We need the front left corner of a machine's upper cover, the one with the mains switch and buttons.

Datum: its lower front outer corner. It is 205 mm wide, 200 mm deep and 756 mm high, and joins a 2 mm side wall behind it. The hood beside it curves into the roof at R100, and the leg below has an R25 outer edge; both lines must carry on. A separate cap fills the corner where the two roundings meet.

The isolator fits a standard 22.3 mm hole, 56 mm in and 97 mm up. Four buttons stand on their own plate, 106 × 297 mm, behind the front face. They are 102 mm in, at 404, 468, 532 and 601 mm up; the widest is 68 mm across. An M5 screw holds the foot from the side, 95 mm back and 15 mm up. 120 a year.

At 120 a year a pressing tool makes no sense, so the shape has to come from a flat blank. I use 2 mm DC01, the same as the side wall, laser-cut and then rolled to R100 over the crown and R25 round the outer edge. Sheet cannot be rolled both ways at one spot, so I cut the corner away where the two meet and leave it to the cap. The seam along the top is welded and dressed, and the pillar is welded to the side wall and powder coated with it.

The buttons get one window, 82 × 273 mm, which leaves 7 mm on each side of the widest. Their plate overlaps it by 12 mm all round and is welded on from behind. The isolator goes straight into the skin through its 22.3 mm hole. A 6.6 mm hole at the foot gives the M5 screw some play for lining up the wall.

The part in CadQuery (millimetres):

```python
"""Isolator pillar.

The origin is the middle of the machine at floor level, with the front toward -y and z up.
The pillar's lower front outer corner lies at (-645, -795, 682).
"""

import cadquery as cq

CLEAR = {3: 3.4, 4: 4.5, 5: 5.5, 6: 6.6, 8: 9, 12: 13.5}
HALF_W, HALF_D, ROOF_Z = 1290 / 2, 1590 / 2, 1438
DECK_Z = 680
SEAM = 4
SKIN = 2
PILLAR_X, RECESS, EDGE_R, CROWN_R = 440, 200, 25, 100
CABINET_Y, INNER_W = HALF_D - RECESS, HALF_W - SKIN
WALL_SCREW = (HALF_W, -2 * 350, DECK_Z + 17)
WALL_Z = DECK_Z + SEAM / 2
BUTTON_X = 543
BUTTON_WINDOW = (82, (1052, 1325))
BUTTON_HOLE = 22.3
ISOLATOR = (589, 779)


def pillar_skin():
    """The right front pillar, with only its wall screw's hole: one blank, rolled over the crown and round the outer edge, its top seam welded."""
    edge_x, crown_y, crown_z = HALF_W - EDGE_R, CROWN_R - HALF_D, ROOF_Z - CROWN_R
    edge_y, edge_z = EDGE_R - HALF_D, ROOF_Z - EDGE_R

    # front and roof, rolled over the crown
    front = (
        cq.Workplane("YZ", origin=(PILLAR_X, 0, 0))
        .moveTo(-CABINET_Y, ROOF_Z)
        .lineTo(crown_y, ROOF_Z)
        .tangentArcPoint((-HALF_D, crown_z), relative=False)
        .lineTo(-HALF_D, WALL_Z)
        .lineTo(SKIN - HALF_D, WALL_Z)
        .lineTo(SKIN - HALF_D, crown_z)
        .tangentArcPoint((crown_y, ROOF_Z - SKIN), relative=False)
        .lineTo(-CABINET_Y, ROOF_Z - SKIN)
        .close()
        .extrude(edge_x - PILLAR_X)
    )
    seam = (
        cq.Workplane("XY")
        .box(10.4, -CABINET_Y - crown_y, CROWN_R, centered=False)
        .translate((edge_x - 10.4, crown_y, crown_z))
    )

    # front and side, rolled round the outer edge
    edge = (
        cq.Workplane("XY", origin=(0, 0, WALL_Z))
        .moveTo(PILLAR_X, -HALF_D)
        .lineTo(edge_x, -HALF_D)
        .tangentArcPoint((HALF_W, edge_y), relative=False)
        .lineTo(HALF_W, -CABINET_Y)
        .lineTo(INNER_W, -CABINET_Y)
        .lineTo(INNER_W, edge_y)
        .tangentArcPoint((edge_x, SKIN - HALF_D), relative=False)
        .lineTo(PILLAR_X, SKIN - HALF_D)
        .close()
        .extrude(crown_z - WALL_Z)
    )

    # side, up to the roof's bend
    side = (
        cq.Workplane("YZ", origin=(INNER_W, 0, 0))
        .moveTo(edge_y, WALL_Z)
        .lineTo(-CABINET_Y, WALL_Z)
        .lineTo(-CABINET_Y, edge_z)
        .lineTo(crown_y, edge_z)
        .tangentArcPoint((edge_y, crown_z), relative=False)
        .close()
        .extrude(SKIN)
    )

    # side's flange, rolled over to the roof
    flange = (
        cq.Workplane("XZ", origin=(0, -CABINET_Y, 0))
        .moveTo(HALF_W, crown_z)
        .lineTo(HALF_W, edge_z)
        .tangentArcPoint((edge_x, ROOF_Z), relative=False)
        .lineTo(edge_x - 10, ROOF_Z)
        .lineTo(edge_x - 10, ROOF_Z - SKIN)
        .lineTo(edge_x, ROOF_Z - SKIN)
        .tangentArcPoint((INNER_W, edge_z), relative=False)
        .lineTo(INNER_W, crown_z)
        .close()
        .extrude(-CABINET_Y - (crown_y + 0.4))
    )

    return (
        front.cut(seam)
        .union(edge)
        .union(side)
        .union(flange)
        .copyWorkplane(cq.Workplane("YZ", origin=WALL_SCREW))
        .hole(CLEAR[6], SKIN)
    )


def make_button_pillar():
    width, (bottom, top) = BUTTON_WINDOW
    window = cq.Sketch().rect(width, top - bottom).vertices().fillet(6)
    return (
        pillar_skin()
        .mirror("YZ")
        .copyWorkplane(cq.Workplane("XZ", origin=(-BUTTON_X, -HALF_D, (bottom + top) / 2)))
        .placeSketch(window)
        .cutBlind(-SKIN)
    )


result = (
    make_button_pillar()
    .copyWorkplane(cq.Workplane("XZ", origin=(-ISOLATOR[0], -HALF_D, ISOLATOR[1])))
    .hole(BUTTON_HOLE, SKIN)
)
```
